Under a steel vacuum carafe, a glass seal at the centre of the floor holds the vacuum; its lowest point is 15.7 mm above the table. The base cover protects that seal and is what the jug stands on. It fits inside the floor's upright rim, which has a 130.6 mm bore that is straight from 0.6 to 4.5 mm above the table. The jug's welded lower edge, at 0.6 mm, must not touch the table.

A full jug weighs 2.2 kg and is often set down hard, so allow for 65 N. The cover is in sight when the jug is tipped, and gets wet in daily washing. It need not be airtight. Make 100,000 a year.

Two jobs set the shape: keep things off the glass, and give the jug a steady foot. A shallow dish in one draw does both. I use 0.4 mm 304 stainless, which welds to the rim and stands washing.

The dish is 130.5 mm across, so it slips into the bore with 0.05 mm to spare all round. Its upright edge ends at 4.5 mm, where the bore stops being straight. Six laser spots would bear the load; evenly shared, 65 N is about 11 N on each. But they leave the gap open between them, and the dish has no drain: wash water can seep in and lie up to 4 mm deep near the rim and 3 mm under the glass, even with the jug upright. So I join the dish to the rim with one laser seam all round, which keeps the water out. It is run from below, in the notch between the dish's lower bend and the rim, and spreads the 65 N over about 410 mm.

The jug rests on a flat ring about 8 mm wide near the outside, where it steadies the jug best. Inside that ring the centre is raised by 1.2 mm, so a crumb or a bump under the middle doesn't make the jug rock. The ring also holds the jug's welded edge 0.6 mm clear of the table. Between the cover's centre and the glass about 14 mm remain.

CAD program (CadQuery, mm):

```python
"""Base cover."""

import cadquery as cq

FOOT_R = 66.5
SHEET, BOTTOM_SHEET, THIN_SHEET = 0.5, 0.7, 0.4
BOTTOM_R = FOOT_R - SHEET
BOTTOM_Z = 7

BASE_R = BOTTOM_R - BOTTOM_SHEET - 0.05  # slips into the rim; a laser seam all round shuts the gap
BASE_COVER = [(0, 1.2), (BASE_R - 13, 1.2), (BASE_R - 10, 0), (BASE_R, 0), (BASE_R, BOTTOM_Z - 2.5)]

cover = (
    cq.Workplane("XZ")
    .polyline(BASE_COVER + [(0, BOTTOM_Z - 2.5)])
    .close()
    .revolve(360, (0, 0, 0), (0, 1, 0))
)

# Both bends of the raised centre, then the bend up into the rim
cover = cover.edges("%CIRCLE").filter(lambda e: e.radius() < BASE_R - 5).fillet(3)
cover = cover.faces("<Z").edges(cq.selectors.RadiusNthSelector(-1)).fillet(1.6)

# Drawn wall, open at the top
cover = cover.faces(">Z").shell(-THIN_SHEET)

result = cover
```
